- Carries a joint motor's rotor, its gear's input, a brake and an encoder ring at up to 3,030 rpm and 1 N m.
- Datum: the gear end, z = 0.
- From that end: ball bearing, 15 mm bore, z = 0 to 5; gear input, 16 mm bore, to 34.5; ball bearing, 17 mm bore and 19.9 mm across its inner ring, to 39.5. This last one locates the shaft.
- Rotor: 33 mm bore, z = 44.3 to 58.3, bonded, put on from the other end.
- Brake: loose rings for a 15 mm shaft, z = 61 to 65.7, pressed together with 105 N that the shaft must hold. Two of them have 15.1 mm bores with flats 14.2 mm apart, and must turn with it.
- Encoder ring: 14 mm bore, pressed on, z = 67.8 to 70.3.
- A 10 mm tube passes through the middle without touching.
- Needed: 5,000 a year.

Everything is threaded on from one end or the other, so the diameters step up toward the middle. From the gear end the journals are 15.01, 16.01 and 17.01 mm: each part slides freely over the seats before its own and is pressed only on its own. The 17 mm bearing stops on a 19.5 mm shoulder, within its inner ring.

The rotor comes from the other end onto a 32.96 mm seat, up to a collar. That seat's end face, at z = 61, also backs the brake. Two flats 14.1 mm apart drive its rings, and a groove for a standard 15 mm circlip holds the 105 N. Then comes a 14.02 mm press seat for the encoder ring.

An 11 mm bore clears the tube by 0.5 mm all round. The thinnest wall is 1.5 mm, ample for 1 N m. 42CrMo4 is chosen for journals that grind well and a groove that keeps its edge. It is turned from bar in two set-ups, with the flats milled by a driven tool, then ground.

The model, in CadQuery:

```python
"""Large motor shaft. Its gear end is at z = -60.3 here: add 60.3 to get the brief's z."""

import cadquery as cq

SLIP = 0.04
TIGHT = 0.02
BEARING_PLATE_T = 1
SHAFT_D, SHAFT_BORE, CAM_BORE, PRESS = 15, 11, 16, 0.01  # ISO 286 fits m5 on the shaft and M6 in the housing
FRONT_BEARING, REAR_BEARING, BEARING_W = (SHAFT_D, 17.9, 24), (17, 19.9, 26), 5  # bore, land, outside; their rubber seals keep the gear's grease from the brake
STACK_TOP = -4
MAGNET_OVER = 2
STAR_Z = 1.7
STAR_T = 1
LINING_T = 0.5
CLUTCH_WASHER_T = 0.5
CLUTCH_FLATS = 14.1
WASHER_HIGH, SHIM_T, CIRCLIP_T, CIRCLIP_GROOVE = 1.2, 0.5, 1, 14.3
CLUTCH_Z, WAVE_Z = STAR_Z - LINING_T - CLUTCH_WASHER_T, STAR_Z + STAR_T + LINING_T + CLUTCH_WASHER_T
CIRCLIP_Z = WAVE_Z + WASHER_HIGH + SHIM_T
RING_W = 2.5
RING_SEAT_D = 14
MOTOR_RING_Z = 7.5

out = 55.3  # to the barrel's output end
gear_widths = (7.5, 18, 3)  # circular spline, output bearing, flexspline's flange
motor = (60, 10, 4.5, 43, 33, 18)  # stator's diameter, stack, end winding, air gap's diameter, rotor's bore, slots

gear_z = -out
plate_z = gear_z + sum(gear_widths)
web_z = plate_z + BEARING_PLATE_T
stack_z = STACK_TOP - motor[1]


def shaft_journals():
    """Diameter, start and end of the seats of front bearing, wave generator and rear bearing: each part passes the seats before its own."""
    steps = (gear_z - BEARING_W, gear_z + 1, web_z + 0.2, web_z + BEARING_W)
    return [(bore + PRESS, start, stop) for bore, start, stop in zip((FRONT_BEARING[0], CAM_BORE, REAR_BEARING[0]), steps, steps[1:])]


def motor_shaft_profile():
    """Three stepped journals, collar, rotor seat, brake journal, encoder seat."""
    low, shoulder, rotor_z, top = gear_z - BEARING_W, web_z + BEARING_W, stack_z - MAGNET_OVER, MOTOR_RING_Z + RING_W
    r, seat, land, end = SHAFT_D / 2, (motor[4] - SLIP) / 2, REAR_BEARING[1] / 2 - 0.2, (RING_SEAT_D + TIGHT) / 2
    journals = [corner for across, start, _ in shaft_journals() for corner in ((across / 2 - 0.5, start), (across / 2, start + 0.5))]
    notch = [(r, CIRCLIP_Z - 0.1), (CIRCLIP_GROOVE / 2, CIRCLIP_Z - 0.1), (CIRCLIP_GROOVE / 2, CIRCLIP_Z + CIRCLIP_T), (r, CIRCLIP_Z + CIRCLIP_T)]
    return [(SHAFT_BORE / 2, low), *journals, (journals[-1][0], shoulder), (land, shoulder), (land, rotor_z - 1.5),
            (seat + 1.5, rotor_z - 1.5), (seat + 1.5, rotor_z), (seat, rotor_z), (seat, CLUTCH_Z - 0.3), (seat - 0.3, CLUTCH_Z), (r, CLUTCH_Z),
            *notch, (r, MOTOR_RING_Z), (end, MOTOR_RING_Z), (end, top - 0.3), (end - 0.3, top), (SHAFT_BORE / 2, top)]


def make_motor_shaft():
    shaft = cq.Workplane("XZ").polyline(motor_shaft_profile()).close().revolve(360, (0, 0, 0), (0, 1, 0))
    flat_x = (CLUTCH_FLATS + SHAFT_D) / 2
    flats = (
        cq.Workplane("XY", origin=(0, 0, CLUTCH_Z))
        .pushPoints([(flat_x, 0), (-flat_x, 0)])
        .rect(SHAFT_D, SHAFT_D)
        .extrude(MOTOR_RING_Z)
    )
    return shaft.cut(flats)  # drive the clutch washers


result = make_motor_shaft()
```
